Upright of a guard cabinet, 36 a year. One design serves two rear corners and one front place that carries a light-curtain bar. Heights are from the deck.

- Foot: stands on a 12 mm steel deck. At the front place an M8 × 30 countersunk screw comes up on the post's axis, and an 8 mm pin, 17.75 mm from the axis, stands 5 mm out of the deck to stop the post turning.
- Rear feet: held by connectors that lie in 8 mm T-slots of the post and the 40 mm bottom rails.
- Top: a 40 mm corner cube or rail rests on it at 680 mm, with an M8 screw on the axis reaching in up to 17.2 mm.
- Sides: wall panels at 360 mm and curtain lugs at 64 and 660 mm, all on M6 T-slot nuts.
- Load: under 150 N of roof and frame. Dry workshop.

Everything that meets this post asks for either an 8 mm slot or an M8 thread on its axis. Slotted 40 × 40 mm profile in 6063 has both, so the post is a sawn length with two tapped ends.

- Length is 680 mm, the height of the cube's underside.
- The 6.8 mm core hole is already the tapping size for M8. It is threaded 22 mm deep at each end, which takes the 18 mm that the deck screw reaches in and the 17.2 mm from above.
- All four sides are slotted, so the same bar fits either rear corner and the front place. Panels and lugs need no drilled holes, and their heights can be adjusted.
- The slot's 8 mm mouth drops over the deck's pin, so a single screw is enough at the front foot.

The bar is deburred after tapping.

The model, in build123d:

```python
"""Post, upright along z; z = 0 is the middle of its length, 340 mm above the deck."""

from typing import NamedTuple
from build123d import *

PITCH = {2: 0.4, 3: 0.5, 4: 0.7, 5: 0.8, 6: 1, 8: 1.25, 12: 1.75}  # ISO 261, coarse
PROFILE, PROFILE_R, CORE_D = 40, 4, 6.8  # slotted profile 40 x 40, slot 8
SLOT_W, SLOT_LIP, SLOT_ROOM, SLOT_DEEP, SLOT_FLOOR = 8, 4.5, 20, 12.2, 13.2
VOID, VOID_SPAN, CORE_THREAD = 6, 29.5, 22
CABINET_H = 720
POST_L = CABINET_H - PROFILE
FACES = {"+X": (1, 0, 0), "-X": (-1, 0, 0), "+Y": (0, 1, 0), "-Y": (0, -1, 0), "+Z": (0, 0, 1), "-Z": (0, 0, -1)}


class Holes(NamedTuple):
    """Like holes that enter one side of a piece; at lists their mouths."""
    name: str
    face: str
    at: list
    d: float
    depth: float
    kind: str = "drill"  # or tap, ream, flat
    blind: bool = False
    bore: tuple = (0, 0)  # counterbore: diameter, depth
    sink: float = 0  # countersink diameter
    pitch: float = 0


def tapped(name, face, at, m, depth, blind=False, pitch=0, bore=(0, 0)):
    return Holes(name, face, at, m, depth, "tap", blind, bore, pitch=pitch or PITCH[m])


def drill(sets):
    for h in sets:
        with Locations(*[Plane(p, z_dir=FACES[h.face]) for p in h.at]):
            if h.bore[0]:
                CounterBoreHole(h.d / 2, h.bore[0] / 2, h.bore[1], h.depth)
            elif h.sink:
                CounterSinkHole(h.d / 2, h.sink / 2, h.depth, 90)
            else:
                Hole(h.d / 2, h.depth)
            if h.kind == "tap" and h.blind:  # the core hole runs three pitches on
                Hole((h.d - h.pitch) / 2, h.depth + 3 * h.pitch)


def span(size):
    """A size is a pair of limits, or a width about zero."""
    return size if isinstance(size, tuple) else (-size / 2, size / 2)


def field(x, y, r=0, mode=Mode.ADD):
    x, y = span(x), span(y)
    with Locations((sum(x) / 2, sum(y) / 2)):
        if r:
            RectangleRounded(x[1] - x[0], y[1] - y[0], r, mode=mode)
        else:
            Rectangle(x[1] - x[0], y[1] - y[0], mode=mode)


def profile_section(quarter_round=False):
    face, floor = PROFILE / 2, PROFILE / 2 - SLOT_DEEP
    flank = [(SLOT_FLOOR / 2, floor), (SLOT_ROOM / 2, floor + (SLOT_ROOM - SLOT_FLOOR) / 2), (SLOT_ROOM / 2, face - SLOT_LIP), (SLOT_W / 2, face - SLOT_LIP), (SLOT_W / 2, face)]
    with BuildSketch() as section:
        field(PROFILE, PROFILE, PROFILE_R)
        if quarter_round:
            with Locations((-face, face)):
                Circle(PROFILE, mode=Mode.INTERSECT)
        with PolarLocations(0, 2, angular_range=180) if quarter_round else PolarLocations(0, 4):
            Polygon(*flank, *[(-x, y) for x, y in flank[::-1]], align=None, mode=Mode.SUBTRACT)
        with Locations((-VOID_SPAN / 2, VOID_SPAN / 2)) if quarter_round else GridLocations(VOID_SPAN, VOID_SPAN, 2, 2):
            RectangleRounded(VOID, VOID, 1, mode=Mode.SUBTRACT)
        Circle(CORE_D / 2, mode=Mode.SUBTRACT)
    return section.sketch


def profile_holes(length, cross=()):
    return [*[tapped("end", face, [(0, 0, s * length / 2)], 8, CORE_THREAD) for face, s in (("+Z", 1), ("-Z", -1))], *cross]


length = POST_L
cross = ()
quarter_round = False

with BuildPart() as bar:
    extrude(profile_section(quarter_round), length / 2, both=True)
    drill(profile_holes(length, cross))

result = bar.part
```
